An unmanned aircraft's centre wing ends here, and a removable outer panel plugs in. The piece closes the wing and takes every fitting of that joint.

Datum: the leading edge at the joint face; x forward, z up from the chord plane, depth inboard.

- Aerofoil: chord 250 mm, 12% thick, 3% camber. The 0.4 mm skins start 2.2 mm in.
- Spar strips, 12 mm wide, at x -75; inner faces at z -6.0 and 20.0, from 3 mm in. The rear web's front face is at x -193.4.
- A joining bar, 20 wide x 18 high, enters 150 mm at x -75, z 7, and brings 60 N m.
- Two 5 mm pins enter 15 mm at (-25, 3) and (-176, 5). They must slide in by hand, with at most 0.2 mm of play.
- A latch bar, 10 x 4 mm, enters 30 mm at x -100, its underside at z 2. An M4 screw holds it from below, 22 mm in.
- A 12 mm round connector sits at (-140, 6.5).
- 80 a year.

Sleeve, pin sockets, latch pocket and connector seat all have to hold their places to one another, so I make them as one piece. Sintered nylon gives these deep, blind shapes without a mould.

A 2 mm flange shows the full aerofoil and covers the skins' ends. Behind it a hollow plug, 6 mm deep, is glued between them.

The sleeve runs 152.5 mm in and is glued between the spar strips, which carry the bending. Its bore is 20.4 x 18.4 mm, and floor and roof are 3.7 mm thick. The bar's peak pressure is 6 x 60,000 / (150² x 20) = 0.8 MPa, which nylon bears easily.

A sintered hole is too rough to locate a pin, so the two pin holes are drilled to 5.1 mm in a jig. The latch pocket has 0.4 mm of play, since the pins do the locating.

CAD program (CadQuery, mm):

```python
"""Left end rib."""

import math
import cadquery as cq

ROOT_CHORD = 250
WING_THICK, WING_CAMBER, EDGE = 0.12, 0.03, 1.6  # of the chord; trailing edge in mm
SKIN = 0.4
GLUE = 0.1
PRINT_PLAY = 0.35
FLANGE, RIB_PLUG = 2, 6  # root rib: outside the skins, and between them
SPAR_X, CAP_W, CAP_T, REAR_PLY = -75, 12, 1.5, 4
JOINER_W, JOINER_H, JOINER_ARM, JOINER_Z, JOINER_PLAY = 20, 18, 150, 7, 0.4
PIN_D, PIN_L, PIN_XZ = 5, 30, ((-25, 3), (-176, 5))  # incidence pins
LATCH_X, LATCH_Z, LATCH, LATCH_SCREW_Y, LATCH_SEAT_Z = -100, 2, (10, 60, 4), 22, -3.5
JOINT_PLUG_XZ = (-140, 6.5)
PLUG_D = 12
FLAP_CHORD = 50
FLAP_NOSE = 2.6
PLUG_BORE = PLUG_D + PRINT_PLAY
SLEEVE_END = JOINER_ARM + 2.5
WEB = -ROOT_CHORD + FLAP_CHORD + FLAP_NOSE + REAR_PLY  # the front face of the rear web


def block(xs, ys, zs):
    """A box between two values on each axis."""
    (x0, x1), (y0, y1), (z0, z1) = sorted(xs), sorted(ys), sorted(zs)
    return cq.Workplane("XY").box(x1 - x0, y1 - y0, z1 - z0, centered=False).translate((x0, y0, z0))


def around(half, middle=0):
    return (middle - half, middle + half)


def point(u, side, inset=0):
    """A point of the aerofoil as x and z. side is 1 above and -1 below; inset is measured inward."""

    def bare(u):
        half = 5 * WING_THICK * (0.2969 * u ** 0.5 - 0.126 * u - 0.3516 * u ** 2 + 0.2843 * u ** 3 - 0.1036 * u ** 4)  # NACA law
        mean = WING_CAMBER * (1 - ((u - 0.4) / (0.4 if u < 0.4 else 0.6)) ** 2)
        return -ROOT_CHORD * u, ROOT_CHORD * (mean + side * half) + side * u * EDGE / 2

    (x, z), (x1, z1) = bare(u), bare(u + 1e-9)
    run = math.hypot(x1 - x, z1 - z)
    return x - side * inset * (z1 - z) / run, z + side * inset * (x1 - x) / run


def surface_z(x, side, inset=0):
    low, high = 0.001, 1
    for _ in range(22):
        u = (low + high) / 2
        low, high = (u, high) if point(u, side, inset)[0] > x else (low, u)
    return point(u, side, inset)[1]


def points(side, inset=0, last=1):
    return [point(last * (1 - math.cos(k * math.pi / 40)), side, inset) for k in range(21)]


def foil(y, length, inset=0, last=1):
    """A length of the aerofoil, from y toward the left."""
    curve = points(-1, inset, last)[:0:-1] + points(1, inset, last)
    return (
        cq.Workplane("XZ", origin=(0, y, 0))
        .spline(curve, parameters=list(range(len(curve))))
        .close()
        .extrude(length)
    )


def cap(side):
    """The height of a spar cap's outer face."""
    return side * min(side * surface_z(x, side, SKIN + GLUE) for x in around(CAP_W / 2, SPAR_X))


def under_cap(side):
    return cap(side) - side * (CAP_T + GLUE)


bottom, top = under_cap(-1), under_cap(1)
plug_ys = (-FLANGE - RIB_PLUG - 1, -FLANGE + 1)
notch_xs = around(CAP_W / 2 + GLUE, SPAR_X)

# The plug, between the skins and notched for the caps
plug = (
    foil(-FLANGE, RIB_PLUG, SKIN + GLUE, 0.9)
    .cut(block((-ROOT_CHORD, WEB + GLUE), plug_ys, (-40, 40)))
    .cut(block(notch_xs, plug_ys, (bottom - 6, bottom)))
    .cut(block(notch_xs, plug_ys, (top, top + 6)))
    .cut(foil(-FLANGE, RIB_PLUG + 1, 2.4, 0.74))
)

rib = (
    foil(0, FLANGE)
    .union(plug)
    # sleeve, bonded between the caps
    .union(block(around(JOINER_W / 2 + 1.5, SPAR_X), (-SLEEVE_END, -1), (bottom, top)))
    # seats of the pins, latch and plug
    .union(cq.Workplane("XZ", origin=(0, -1, 0)).pushPoints(PIN_XZ).circle((PIN_D + 3.5) / 2).extrude(PIN_L / 2 + 2.5))
    .union(block(around(LATCH[0] / 2 + 1.5, LATCH_X), (-LATCH[1] / 2 - 2, -1), (LATCH_SEAT_Z, LATCH_Z + LATCH[2] + 2)))
    .union(cq.Workplane("XZ", origin=(0, -1, 0)).pushPoints([JOINT_PLUG_XZ]).circle((PLUG_D + 3) / 2).extrude(7))
)

result = (
    rib
    .cut(cq.Workplane("XZ", origin=(0, 2, 0)).pushPoints([JOINT_PLUG_XZ]).circle(PLUG_BORE / 2).extrude(16))
    .cut(cq.Workplane("XZ", origin=(0, 2, 0)).pushPoints(PIN_XZ).circle((PIN_D + 0.1) / 2).extrude(PIN_L / 2 + 3.9))
    .cut(block(around(LATCH[0] / 2 + 0.2, LATCH_X), (-LATCH[1] / 2 - 0.5, 2), (LATCH_Z, LATCH_Z + LATCH[2] + 0.4)))
    .cut(cq.Workplane("XY", origin=(LATCH_X, -LATCH_SCREW_Y, -10)).circle(4.5 / 2).extrude(22))
    .cut(block(around((JOINER_W + JOINER_PLAY) / 2, SPAR_X), (-JOINER_ARM - 0.6, 2), around((JOINER_H + JOINER_PLAY) / 2, JOINER_Z)))
)
```
